- Job: the middle of a servo motor's frame. It grips the stator, sheds its heat and joins two end housings.
- Datum: shaft axis and front joint face; the rear joint face is at 90.
- Stator: steel stack 90 long, 106.04 to 106.145 across, put in from the front with the housing warm. Its key is 3 wide and stands 0.8 proud, at 50°. Its taped end windings are 103.8 across and stand 22 out at each end; the rear one passes through the whole housing.
- End housings: 118 square, corners on a 150 circle. Each has a recess 112 across and 6.5 deep, an O-ring of 1.5 cord, and a 3 mm dowel that stands 3 proud at radius 62, 36°.
- Four M6 screws run from one end housing to the other on a 128 circle, at the diagonals.
- A rating plate 70 x 34 goes on one side.
- 30 N m peak; 215 W of losses in the motor; still air of 40 °C; housing at 92 °C with the motor on its rated aluminium plate, 305 x 305 x 13; IP54.
- Quantity: 3,000 a year.

Fins that run along the shaft make this an extrusion: 6063-T6, sawn to length, with the joints and the stator's seat machined. Grooves 1.8 wide at 3.6 to 3.8 pitch, up to 4.5 deep, raise the outline from about 440 to 1,030 mm. In still air that gains little: the air hardly moves in grooves this narrow, and they radiate about as a plain face does. At some 14 W/m²K the plain outline, 0.04 m², sheds about 29 W at 52 K over the air; the other 186 W leave mainly through the end housings and the mounting plate. A plain band 39 wide on each side takes the rating plate.

The stator's seat is turned to 106 and ends in a shoulder 0.7 high, which stops the stack. Hot, the aluminium outgrows the steel by about 0.084 mm. The interference is 0.04 to 0.145 mm, so a stack under about 106.084 then loses its grip altogether. A broached groove 3.3 wide therefore takes the key and bonding compound.

A pilot 6 long at each end carries an O-ring groove. It is turned to 111.9, because the shrink fit swells it by about 0.06. The screw ways are extruded at 8 mm, wide enough for M6 despite the extrusion's tolerance. They lie outside the O-rings, so the screws need no seals.

The model, in build123d:

```python
"""Finned housing."""

from math import cos, radians, sin, tan
from build123d import *

BODY, BODY_CORNER_D = 118, 150
FINS_Z = 100
REAR_Z = 190
FINS_L = REAR_Z - FINS_Z
FIRST_GROOVE, FIN_PITCH, GROOVE_W, GROOVE_DEPTH, SIDE_GROOVES = 20.5, 3.6, 1.8, 4.5, 7
CORNER_GROOVES, CORNER_GROOVE_STEP, CORNER_GROOVE_DEPTH = 5, 2.9, 3.5
LEAD_IN = 0.5
PILOT_PLAY = 0.04
REGISTER_D = 112
REGISTER_L = 6
PILOT_GROWTH = 0.06  # the finned housing's pilots are turned smaller by what the stack's shrink fit swells them
DOWEL_HOLE = 3.2
DOWEL_HOLE_L = 5
JOINT_DOWEL_AT = (62, 36)
O_GROOVE_W = 2
O_GROOVE_DEPTH = 1.15
O_GROOVE_AT = 3
TIE_CIRCLE = 128
TIE_WAY_D = 8
STATOR_D = 106
STACK_STOP_D = 104.6
STACK_KEY = 3
STACK_KEY_ANGLE = 50
STACK_KEY_PROUD = 0.8
STACK_KEY_PLAY = 0.15
STACK_KEY_R, STACK_GROOVE_W = STATOR_D / 2 + STACK_KEY_PROUD - STACK_KEY, STACK_KEY + 2 * STACK_KEY_PLAY


def slope(angle):
    return tan(radians(angle))


def polar(radius, angle):
    return radius * cos(radians(angle)), radius * sin(radians(angle))


def on_circle(diameter, count, start=0):
    return [polar(diameter / 2, start + 360 * k / count) for k in range(count)]


TIES = on_circle(TIE_CIRCLE, 4, 45)
JOINT_DOWEL = polar(*JOINT_DOWEL_AT)


def outline(points, plane=Plane.XZ):
    """A polygon through (u, v) or (u, v, corner radius); on XZ it is the half section of a round piece."""
    with BuildSketch(plane) as sketch:
        with BuildLine():
            Polyline([p[:2] for p in points], close=True)
        make_face()
        for u, v, radius in (p for p in points if len(p) == 3):
            fillet(sketch.vertices().sort_by_distance((u, v, 0))[0], radius)
    return sketch.sketch


def cut_square(side, corner_d, z=0, edge_r=0):
    """A square whose corners are cut off by a circle."""
    with BuildSketch(Plane.XY.offset(z)) as sketch:
        Rectangle(side, side)
        Circle(corner_d / 2, mode=Mode.INTERSECT)
        if edge_r:
            fillet(sketch.vertices(), edge_r)
    return sketch.sketch


def blind_hole(diameter, depth):
    """A hole from z = 0 down, with a lead-in, that ends in the drill's point."""
    r = diameter / 2
    with BuildPart() as hole:
        revolve(outline([(0, 0), (r + 0.3, 0), (r, -0.3), (r, -depth), (0, -depth - r / slope(59))]), Axis.Z)
    return hole.part


def pilot_outline(diameter, face, way, growth=0):
    """(r, z) along a pilot with its O-ring groove, from the joint face to the pilot's end."""
    r, floor = (diameter - PILOT_PLAY - growth) / 2, diameter / 2 - O_GROOVE_DEPTH
    near, far = O_GROOVE_AT - O_GROOVE_W / 2, O_GROOVE_AT + O_GROOVE_W / 2
    steps = [(r, 0), (r, near), (floor, near), (floor, far), (r, far), (r, REGISTER_L - LEAD_IN), (r - LEAD_IN, REGISTER_L)]
    return [(radius, face + way * z) for radius, z in steps]


def fin_profile(bore):
    """Section of the extruded housing: a plain band on each side, fins round each corner."""
    with BuildSketch() as sketch:
        add(cut_square(BODY, BODY_CORNER_D))
        with PolarLocations(BODY / 2, 4):
            with Locations([(0, side * (FIRST_GROOVE + k * FIN_PITCH)) for k in range(SIDE_GROOVES) for side in (-1, 1)]):
                SlotOverall(2 * GROOVE_DEPTH, GROOVE_W, mode=Mode.SUBTRACT)
        for k in range(CORNER_GROOVES):
            with PolarLocations(BODY_CORNER_D / 2, 4, 45 + (k - CORNER_GROOVES // 2) * CORNER_GROOVE_STEP):
                SlotOverall(2 * CORNER_GROOVE_DEPTH, GROOVE_W, mode=Mode.SUBTRACT)
        Circle(bore / 2, mode=Mode.SUBTRACT)
        with Locations(TIES):
            Circle(TIE_WAY_D / 2, mode=Mode.SUBTRACT)
    return sketch.sketch


with BuildPart() as housing:
    extrude(fin_profile(STACK_STOP_D), FINS_L)
    # a pilot at each end
    for face, way in ((0, -1), (FINS_L, 1)):
        revolve(outline([(STACK_STOP_D / 2, face), *pilot_outline(REGISTER_D, face, way, PILOT_GROWTH),
                         (STACK_STOP_D / 2, face + way * REGISTER_L)]), Axis.Z)
        with Locations(Location((*JOINT_DOWEL, face), (180 * (way < 0), 0, 0))):
            add(blind_hole(DOWEL_HOLE, DOWEL_HOLE_L), mode=Mode.SUBTRACT)
    # the groove for the stator's key
    with PolarLocations(STACK_KEY_R + STACK_KEY / 2, 1, STACK_KEY_ANGLE):
        Box(STACK_GROOVE_W, STACK_GROOVE_W, 3 * FINS_L, mode=Mode.SUBTRACT)
    # the stator's seat, which ends in a shoulder
    revolve(outline([(0, -REGISTER_L), (STATOR_D / 2 + LEAD_IN, -REGISTER_L), (STATOR_D / 2, 1 - REGISTER_L), (STATOR_D / 2, FINS_L), (0, FINS_L)]), Axis.Z,
            mode=Mode.SUBTRACT)

result = housing.part
```
